This is the handle of a nut that tightens a chain, turned by a bare or gloved hand with 2 N m. Measured from its open mouth, a steel nut enters it by 5 mm on an 18.6 mm spigot and is fixed there for good; the nut's outside diameter is 22 mm. As the chain is drawn in, an M10 threaded rod comes through the nut and reaches up to 52 mm into the handle, turning relative to it. The rod's thread must be shielded from weld spatter and dirt. The tool lives outdoors. Plan for 1,000 a year, with no money for a special tool.

One length of stock tube can be handle, cover and wing at once. I use 22 x 1.5 mm tube in S235: its 19 mm bore takes the spigot with 0.4 mm of play, and its outside matches the nut for a clean weld.

The far 20 mm is pressed flat. That closes the tube against spatter and makes a wing about 34 mm wide and 3 mm thick, on which 2 N m takes only 2,000 / 34 = 59 N at each edge. Soft S235 suits the sharp fold at the wing's edges.

The tube stays round for the first 53.6 mm, so the rod at its furthest does not reach the part that narrows. The change from round to flat takes another 26 mm, which brings the length to 100 mm, enough for a gloved hand. It is painted after welding.

The part in FreeCAD (millimetres):

```python
"""Tension tube. It covers the rod's thread, and its far end is pressed shut as a wing for the hand."""

from math import pi

import FreeCAD as App
import Part
from FreeCAD import Vector

TUBE_D = 22
TUBE_WALL = 1.5
TUBE_L = 100
TUBE_FLAT = 20

wide, flat = pi * (TUBE_D - TUBE_WALL) / 2 + TUBE_WALL, TUBE_L - TUBE_FLAT
round_l = flat - 1.2 * TUBE_D


def slot_wire(width, height, z):
    end = (width - height) / 2
    r = height / 2
    return Part.Wire(
        [
            Part.makeLine(Vector(end, r, z), Vector(-end, r, z)),
            Part.Arc(
                Vector(-end, r, z), Vector(-end - r, 0, z), Vector(-end, -r, z)
            ).toShape(),
            Part.makeLine(Vector(-end, -r, z), Vector(end, -r, z)),
            Part.Arc(
                Vector(end, -r, z), Vector(end + r, 0, z), Vector(end, r, z)
            ).toShape(),
        ]
    )


def tube_body(inset):
    radius = TUBE_D / 2 - inset
    ring = Part.Wire([Part.makeCircle(radius, Vector(0, 0, round_l), Vector(0, 0, 1))])
    slot = slot_wire(wide - 2 * inset, 2 * (TUBE_WALL - inset), flat)
    pressed = Part.makeLoft([ring, slot], True)
    return Part.makeCylinder(radius, round_l).fuse(pressed)


wing = Part.Face(slot_wire(wide, 2 * TUBE_WALL, flat)).extrude(Vector(0, 0, TUBE_FLAT))
tube = tube_body(0).cut(tube_body(TUBE_WALL - 0.01)).fuse(wing)

result = tube
Part.show(result)
```
